Half of a telescopic boom's middle section, split on the upright middle plane; 30 a year, outdoors. Millimetres: x from the tail, y from that plane, z from mid-height.

- Length 8320. It slides in an opening 368×428 and holds a section 276×336. Pads need at least 18 in each gap.
- M10 pad bolts. Tail: roof and floor x 50, 150, y 102; web x 180, 280, z −90. Mouth: 50 and 150 from the end; roof and floor y 76, web z 0.
- M8 grease nipple: floor, 100 from the mouth, y 114.
- Cylinder trunnion 50 across: x 600, z 55.
- Drawn in, a fixed 50 pin crosses at x 140, z 55.
- Rope sheave 200×30: x 410, y 105, z −111; it reaches through the floor. Its pin's circlip and 45 washer enter sideways.
- This half carries 64 kNm of bending.

Between the two neighbours there are 46 mm on each side. I give 20 to each pad gap and 6 to the wall, so the whole section is 328 × 388 mm. This half is a channel laser-cut from S355 and press-braked with 15 mm inside radii. Its seams run along the middle of roof and floor, clear of the pads.

Its section modulus is about 489,000 mm³, so 64 kN m gives 131 MPa.

The tail has an open slot, 70 mm high and 175 mm long, that passes the fixed pin. It weakens the web beside the rear pads, so reinforcement must be welded there. The floor has a 220 × 36 mm window for the sheave, and a 52 mm hole in the web admits its pin's washer and circlip.

The 50 mm trunnion seat is bored after welding, in line with the opposite web. A 9 mm hole in the roof lets grease reach the inner section's track.

The part in FreeCAD (millimetres):

```python
"""Mid boom far. Here the tail stands at x 80 and mid-height at z -85; the brief counts both from 0."""

import FreeCAD as App
import Part
from FreeCAD import Vector

X, Y, Z = Vector(1, 0, 0), Vector(0, 1, 0), Vector(0, 0, 1)
CLEAR = {3: 3.2, 4: 4.5, 5: 5.5, 6: 6.6, 8: 9, 10: 11, 12: 13.5, 16: 17.5, 20: 22}
BOOM_Z, WALL, BEND_R, SLIDE_GAP = -85, 6, 15, 20
SECTIONS = {"base": (380, 440, -150, 8140), "mid": (328, 388, 80, 8400), "fly": (276, 336, 800, 8766)}  # wide, deep, from, to
BASE_Y, MID_Y = (SECTIONS[s][0] / 2 for s in ("base", "mid"))
BASE_LOW = BOOM_Z - SECTIONS["base"][1] / 2
PAD_HOLES = [(-50, 0), (50, 0)]
GREASE_AT = (0, 38)
GREASE_BACK = 2000
PAD_IN = 62
RAM_Z = -30
ROD_PIN_X = 220
TRUNNION_X = 680
TAIL_SLOT = 70
SHEAVE_RIM = 200
SHEAVE_W = 30
ROPE_Y = 105
REAR_SHEAVE = (490, -196)


def drill(at, d, axis):
    """A cutter through the wall at a point on one of its faces."""
    return Part.makeCylinder(d / 2, 4 * WALL, at - axis * (2 * WALL), axis)


def pad_places(section, end):
    """Top, bottom and side pad on the near half of a section: outside at its rear, inside at its mouth."""
    wide, deep, rear, mouth = SECTIONS[section]
    if end == "rear":
        x, side_x, side_z, y, z, off = rear + 100, rear + 230, BOOM_Z - 90, wide / 2, deep / 2, wide / 2 - PAD_IN
    else:
        x, side_x, side_z, y, z, off = mouth - 100, mouth - 100, BOOM_Z, wide / 2 - WALL, deep / 2 - WALL, wide / 2 - WALL - SLIDE_GAP - PAD_IN
    return [(Vector(x, -off, BOOM_Z + z), Z), (Vector(x, -off, BOOM_Z - z), Z), (Vector(side_x, -y, side_z), Y)]


def bent_block(section, inset, radius):
    """The near half of a section's envelope, inset from its outer faces, with its two long corners rounded."""
    wide, deep, rear, mouth = SECTIONS[section]
    y = wide / 2 - inset
    block = Part.makeBox(mouth - rear, y, deep - 2 * inset, Vector(rear, -y, BOOM_Z - deep / 2 + inset))
    corners = [e for e in block.Edges if e.BoundBox.XLength > 1 and abs(e.CenterOfMass.y + y) < 0.01]
    return block.makeFillet(radius, corners)


def boom_half(section, *ends):
    """The near half of a section: a press-braked channel, seam welded to its mirror image."""
    deep = SECTIONS[section][1]
    top, low = BOOM_Z + deep / 2, BOOM_Z - deep / 2
    half = bent_block(section, 0, BEND_R + WALL).cut(bent_block(section, WALL, BEND_R))
    holes = []
    for end in ends:
        for place, axis in pad_places(section, end):
            holes += [drill(place + X * x, CLEAR[10], axis) for x, _ in PAD_HOLES]
    if "mouth" in ends:  # a grease nipple under the corner pad, and a grease hole over the track of the inner section's
        pad = pad_places(section, "mouth")[1][0]
        x, y = pad.x - GREASE_AT[0], pad.y - GREASE_AT[1]
        holes.append(drill(Vector(x, y, low), 8, Z))
        holes.append(drill(Vector(x - GREASE_BACK, y, top), CLEAR[8], Z))
    return half.cut(holes)


def tail_slot():
    slot = Part.makeBox(ROD_PIN_X, BASE_Y, TAIL_SLOT, Vector(0, -BASE_Y, RAM_Z - TAIL_SLOT / 2))
    return slot.fuse(Part.makeCylinder(TAIL_SLOT / 2, BASE_Y, Vector(ROD_PIN_X, -BASE_Y, RAM_Z), Y)).removeSplitter()


def sheave_window():
    long, wide = SHEAVE_RIM + 20, SHEAVE_W + 6
    window = Part.makeBox(long, wide, 2 * SLIDE_GAP, Vector(REAR_SHEAVE[0] - long / 2, -ROPE_Y - wide / 2, BASE_LOW))
    return window.makeFillet(6, [e for e in window.Edges if e.BoundBox.ZLength > 1])


def make_mid_boom_near():
    half = boom_half("mid", "rear", "mouth")
    half = half.cut(drill(Vector(TRUNNION_X, -MID_Y, RAM_Z), 50, Y))
    # Its tail reaches back past the cylinder's pin, and has a window for the rear sheave and a hole for that one's pin
    half = half.cut(tail_slot())
    half = half.cut(sheave_window())
    half = half.cut(drill(Vector(REAR_SHEAVE[0], -MID_Y, REAR_SHEAVE[1]), 52, Y))
    return half.removeSplitter()


near = make_mid_boom_near()

result = near.mirror(Vector(0, 0, 0), Y)
Part.show(result)
```
